Bring the light of a status LED on a server's backplane to the front of a drive tray, 186 mm ahead of the drive's connector end. The LED is 2 mm wide and 4 mm high and shines forward from 3 mm behind that end, 8.5 mm above the tray's underside; the light must come out at a height of 14.5 mm, through a window 1.9 mm wide and 2.8 mm high. The way lies in a side rail with 1.9 mm of width to give, open from one side until a cover is put on. At 27 mm, 14.5 mm up, there is more: a hole 1.7 mm across runs on through the rail's remaining 1.1 mm. It has to pass over a screw recess that is 11.6 mm high between 24.5 and 32.5 mm, and under another pipe whose lower edge is at 17.4 mm from there on. It must be V-0 rated and stay in place by itself, and 200,000 are needed each year.

The recess forces a climb of 6 mm within the first 24. I spread it from 7 to 24, a slope of about 19 degrees, and round both bends to a radius of 15, nearly six times the pipe's height, so that little light leaves at them.

The section is 1.7 x 2.6, which leaves 0.1 all round in the window. The pipe is clear V-0 polycarbonate from a polished injection mould. Its rear end lies 1.5 from the LED and flares to 4 high, the LED's own height, to gather more light; it narrows to 2.6 over 5 mm.

A peg, 1.5 across and 1 long, locates the pipe in the rail at 27. There is only this one, near the rear, so the long front part can grow and shrink with temperature. The front end has 0.4 chamfers to find the window.

The model, in OpenSCAD:

```openscad
// Lower light pipe.

$fn = 96;

LEFT_REAR = -3.5;
FRAME_FRONT = 154.8;
LOWER_PIPE = [8.5, 14.5];
PIPE_T = 1.7;
PIPE_H = 2.6;
PIPE_RISE = [7, 24];
PIPE_BEND = 15;
PIPE_MOUTH = 4;
PIPE_FLARE = 4.5;
PIPE_CHAMFER = 0.4;
PEG_Y = 27;
PEG_D = 1.5;
PEG_L = 1;
PIPE_REAR = LEFT_REAR + 2;
SHIELD_T = 0.2;
BEZEL_Y = FRAME_FRONT + SHIELD_T;
BEZEL_D = 31;
eps = 0.01;

function around(middle, width) = [middle - width / 2, middle + width / 2];

heights = LOWER_PIPE;
a = around(heights[0], PIPE_MOUTH)[0];
b = around(heights[0], PIPE_MOUTH)[1];
c = around(heights[0], PIPE_H)[0];
d = around(heights[0], PIPE_H)[1];
e = around(heights[1], PIPE_H)[0];
f = around(heights[1], PIPE_H)[1];
end = BEZEL_Y + BEZEL_D;

// the corners of the band shift along y to keep its width even on the slope
slope = atan2(heights[1] - heights[0], PIPE_RISE[1] - PIPE_RISE[0]);
shift = PIPE_H / 2 * tan(slope / 2);
lower = [[PIPE_RISE[0] + shift, c], [PIPE_RISE[1] + shift, e]];
upper = [[PIPE_RISE[0] - shift, d], [PIPE_RISE[1] - shift, f]];

inner = PIPE_BEND - PIPE_H / 2;
outer = PIPE_BEND + PIPE_H / 2;

// Arc that rounds a corner between level and slope, from one direction to
// the other; its centre lies above the corner, or below it if r is negative.
function bend(corner, r, from, to, steps = $fn / 4) = [
    for (i = [0 : steps])
        let (t = from + (to - from) * i / steps)
        corner + r * [sin(t) - tan(slope / 2), 1 - cos(t)]
];

// side view, y to the right and z up
module band() {
    polygon([
        [PIPE_REAR, c],
        each bend(lower[0], outer, 0, slope),
        each bend(lower[1], -inner, slope, 0),
        [end - PIPE_CHAMFER, e],
        [end, e + PIPE_CHAMFER],
        [end, f - PIPE_CHAMFER],
        [end - PIPE_CHAMFER, f],
        each bend(upper[1], -outer, 0, slope),
        each bend(upper[0], inner, slope, 0),
        [PIPE_REAR, d]
    ]);
}

// the mouth flares to gather the LED's light
module mouth() {
    polygon([[PIPE_REAR, a], [PIPE_FLARE - 1, c], [PIPE_FLARE - 1, d], [PIPE_REAR, b]]);
}

// top view, with the chamfers of the front end
module plan() {
    x = PIPE_T / 2;
    polygon([
        [-x, PIPE_REAR - 1],
        [x, PIPE_REAR - 1],
        [x, end - PIPE_CHAMFER],
        [x - PIPE_CHAMFER, end],
        [-x + PIPE_CHAMFER, end],
        [-x, end - PIPE_CHAMFER]
    ]);
}

module pipe() {
    intersection() {
        rotate([90, 0, 90])
            linear_extrude(height = PIPE_T + 2, center = true) {
                band();
                mouth();
            }
        linear_extrude(height = f + 1)
            plan();
    }
}

// a peg places it in the rail
module peg() {
    translate([-PIPE_T / 2 - PEG_L, PEG_Y, heights[1]])
        rotate([90, 0, 90])
            cylinder(d = PEG_D, h = PEG_L + eps);
}

union() {
    pipe();
    peg();
}
```
